Long clear cover for the cable channel in a robot's upper arm; 1,000 a year.

Datum: lower joint axis, z along the arm.
- The aluminium casting has a flat face 84 mm wide, with round ends centred on the two joints, 245 mm apart. The cover must not overhang it.
- M3 threads at x = ±33, at z = -10, 78, 166 and 254. Their button-head screws are 5.7 mm across the head and have a nylon patch; they are tightened by 0.1 N m over its drag.
- The channel is up to 73 mm wide between these screws and curves in round them. A soft seal 2.2 mm wide follows its edge.
- Lamps inside the channel should glow through without dazzling.
- The arm swings at up to 187°/s. The cover carries only its own weight and an occasional hand.
- Fitted at about 20 °C, stored and used with up to 40 K of change. It must neither crack at the screws nor buckle.

Growth with heat is the main problem in a pane this long. Acrylic expands about 47 millionths per kelvin more than aluminium. Over the 264 mm between the end screws and 40 K, that is 0.50 mm, or 0.25 mm at each end. An ordinary 3.4 mm hole gives an M3 screw only 0.2 mm each way, so the holes are 3.8 mm and give 0.4. The screws are tightened so lightly that the pane can slide under their heads.

The pane is flat, 3 mm thick, and laser-cut from smoked acrylic sheet. Laser cutting suits the plain outline and leaves a clear edge, and the smoked sheet softens the lamps.

It is 82 mm wide and 327 mm long, with fully round ends centred on the joints at z = 0 and 245, like those of the casting. That leaves 1 mm of the 84 mm face all round, of which 40 K of warmth takes 0.3 mm at each end. Only 1 mm lower, the pane would be flush with the casting at z = -42, and the same warmth would push it 0.3 mm over. Eight screws in four pairs hold it down no more than 88 mm apart, so the seal stays pressed along the channel. The four middle holes have about 6 mm of acrylic to the long edge, and the four end holes 4.6 to 4.9 mm to the round ends.

The part in OpenSCAD (millimetres):

```openscad
// Arm window, drawn lying flat: y runs along the arm (the brief's z) from the lower joint axis, and z = 0 is the side that lies on the casting.

$fn = 192;

upper_arm = 245;
clearance_m3 = 3.4;
arm_cover_t = 3;
arm_cover_r = 41;
arm_screw_x = 33;
arm_screws_z = [-10, 78, 166, 254];

d = clearance_m3 + 0.4;
eps = 0.01;

// centred on the joints, 1 inside the casting's edge all round
module arm_window() {
    hull()
        for (y = [0, upper_arm])
            translate([0, y])
                circle(r = arm_cover_r);
}

module arm_screws() {
    for (z = arm_screws_z, side = [-1, 1])
        translate([side * arm_screw_x, z, -eps])
            cylinder(d = d, h = arm_cover_t + 2 * eps);
}

difference() {
    linear_extrude(height = arm_cover_t)
        arm_window();
    arm_screws();
}
```
